We want to stiffen the drum of a scooter clutch and give it more metal to soak up heat. Your part goes round the outside of a thin drawn cup and is fixed to its top.

Heights are from the cup's mouth. The cup is 111 mm outside, its flat top lies at 26.5, and the shoulder between them has a 5.5 mm radius. Inside about radius 38 the top is no longer flat but rises, to 31.5 at the middle. Vents in the top reach out to radius 36.5 and must stay open. The case leaves free space out to radius 65.

Inside the cup, three linings push outward with up to 4.5 kN each at 9,000 rpm. The finished drum must run true, and we can't balance it. The yearly number is 100,000.

The metal is wanted at the rim, so I wrap the cup with a second drawn shell in 2.3 mm DC01 steel, open in the middle.

Its bore is 110.9 mm, a 0.1 mm press on the cup, so the two walls touch and share heat and load. The inner corner radius is 4.5 mm, tighter than the cup's 5.5, so the ring seats on the flat top and not on the shoulder. The 76 mm hole stays 1.5 mm clear of the vents.

Six shallow seats, 8 mm across and 0.3 mm deep, mark the spot welds on radius 44, on the flat of the top.

Without balancing, the outside must be cut true. It is drawn at 115.5 mm and skimmed to 115 after welding, which leaves a wall of 2.05 mm. The linings' hoop pull is 3 x 4.5 / 2π = 2.1 kN, on average under 50 MPa over the 22 mm of straight wall if the ring took it all.

CAD program (CadQuery, mm):

```python
"""Bell ring."""

import cadquery as cq

BELL_BORE = 107
BELL_D = 115
BELL_T = 2.3
BELL_H = 26.5
BELL_RISE = 5
SKIM = 0.3
BAND_GRIP = 0.1
BAND_BEND = 4.5
VENTS = 6
BAND_HOLE_D, SPOT_D, SPOT_DEPTH, SPOT_R, SPOT_ANGLE = 76, 8, 0.3, 44, 35
HUB_HEAD_T = 1.2
CUP_R, HUB_SEAT = BELL_BORE / 2 - SKIM + BELL_T, BELL_H + BELL_RISE
HUB_TOP = HUB_SEAT + HUB_HEAD_T


def bell_ring_form():
    r = CUP_R - BAND_GRIP / 2
    top = BELL_H + BELL_T
    form = (
        cq.Workplane("XZ")
        .moveTo(BAND_HOLE_D / 2, BELL_H)
        .lineTo(r - BAND_BEND, BELL_H)
        .tangentArcPoint((r, BELL_H - BAND_BEND), relative=False)
        .lineTo(r, 0)
        .lineTo(r + BELL_T, 0)
        .lineTo(r + BELL_T, BELL_H - BAND_BEND)
        .tangentArcPoint((r - BAND_BEND, top), relative=False)
        .lineTo(BAND_HOLE_D / 2, top)
        .close()
        .revolve(360, (0, 0), (0, 1))
    )
    # seats of the spot welds
    seat = cq.Solid.makeCone(SPOT_D / 2 - SPOT_DEPTH, SPOT_D / 2, SPOT_DEPTH)
    seats = (
        cq.Workplane("XY", origin=(0, 0, top - SPOT_DEPTH))
        .polarArray(SPOT_R, SPOT_ANGLE, 360, VENTS)
        .eachpoint(lambda loc: seat.moved(loc), combine=False)
    )
    return form.cut(seats)


skimmed = cq.Workplane("XY").circle(BELL_D / 2).extrude(HUB_TOP)  # the skimmed outside

result = bell_ring_form().intersect(skimmed)
```
